- Houses the bare LCD module of a public robot's touch display.
- The module measures 430 x 254 x 11 mm, with a further 2 mm of glass over its 410 x 230 mm picture. A 2 mm frame sheet will cover the rest, flush with the glass. Double-sided tape behind the module holds it to the case's floor.
- The case hangs on a VESA 100 mount: 4.5 mm holes on a 100 mm square about its centre, with M4 screws from behind. A 36 mm hole in the mount's middle passes the cables.
- It should look slim from the side. Passengers touch and lean on its edges.
- White. The module weighs 1.75 kg.
- Only ten a year, so no mould.

With no mould allowed, I rout the case from one white ABS plate, 22 mm thick. The colour goes right through, so it needs no paint.

From the front a 436 x 264 mm recess is cut 13 mm deep. That is the module's 11 mm plus 2 mm of glass, so the front comes out level but for the thickness of the tape, which should be thin. A 6 mm rim makes the outside 448 x 276 mm.

The floor behind the module is 9 mm, enough for 8 mm threaded inserts in four 5 mm holes on the VESA square. A 36 mm port matches the mount. Away from the inserts two pockets of 120 x 210 mm thin the floor to 4 mm, which saves 2 x 120 x 210 x 5 mm³, or 0.26 kg.

A 9 mm bevel round the back makes the case look thinner. It leaves 4.2 mm of plastic at the recess's corner. The front edge is rounded to 2 mm for hands.

The model, in OpenSCAD:

```openscad
// Display case.

$fn = 96;
eps = 0.01;

function pair(x, y) = [[x, y], [-x, y]];
function four(x, y) = concat(pair(x, -y), pair(x, y));

DISPLAY_W = 448;
DISPLAY_H = 276;
DISPLAY_T = 22;
DISPLAY_R = 12;
DISPLAY_RIM = 6;
DISPLAY_EDGE = 2;
VESA = four(50, 50); // VESA 100
DISPLAY_PORT = 36;
DISPLAY_BACK = 9;
DISPLAY_BEVEL = 9;
DISPLAY_POCKETS = [for (at = pair(135, 0)) [120, 210, 12, at]];
DISPLAY_SKIN = 4;

// Plain holes up through the back
module holes(d, points, depth) {
    for (p = points)
        translate([p[0], p[1], -eps])
            cylinder(d = d, h = depth + 2 * eps);
}

module rounded(w, h, r, at = [0, 0]) {
    translate(at)
        offset(r = r)
            square([w - 2 * r, h - 2 * r], center = true);
}

module display_opening(gap = 0) {
    rounded(DISPLAY_W - 2 * (DISPLAY_RIM + gap),
            DISPLAY_H - 2 * (DISPLAY_RIM + gap),
            DISPLAY_R - DISPLAY_RIM - gap);
}

// One corner of the case, bevelled at the back and rounded at the front
module corner() {
    rotate_extrude()
        polygon(concat(
            [[0, 0], [DISPLAY_R - DISPLAY_BEVEL, 0], [DISPLAY_R, DISPLAY_BEVEL]],
            [for (i = [0 : 24]) let (a = i * 90 / 24)
                [DISPLAY_R - DISPLAY_EDGE + DISPLAY_EDGE * cos(a),
                 DISPLAY_T - DISPLAY_EDGE + DISPLAY_EDGE * sin(a)]],
            [[0, DISPLAY_T]]
        ));
}

module body() {
    hull()
        for (p = four(DISPLAY_W / 2 - DISPLAY_R, DISPLAY_H / 2 - DISPLAY_R))
            translate(p)
                corner();
}

difference() {
    body();
    translate([0, 0, DISPLAY_BACK])
        linear_extrude(DISPLAY_T)
            display_opening();
    for (pocket = DISPLAY_POCKETS)
        translate([0, 0, DISPLAY_SKIN])
            linear_extrude(DISPLAY_BACK)
                rounded(pocket[0], pocket[1], pocket[2], pocket[3]);
    holes(5, VESA, DISPLAY_BACK);
    holes(DISPLAY_PORT, [[0, 0]], DISPLAY_BACK);
}
```
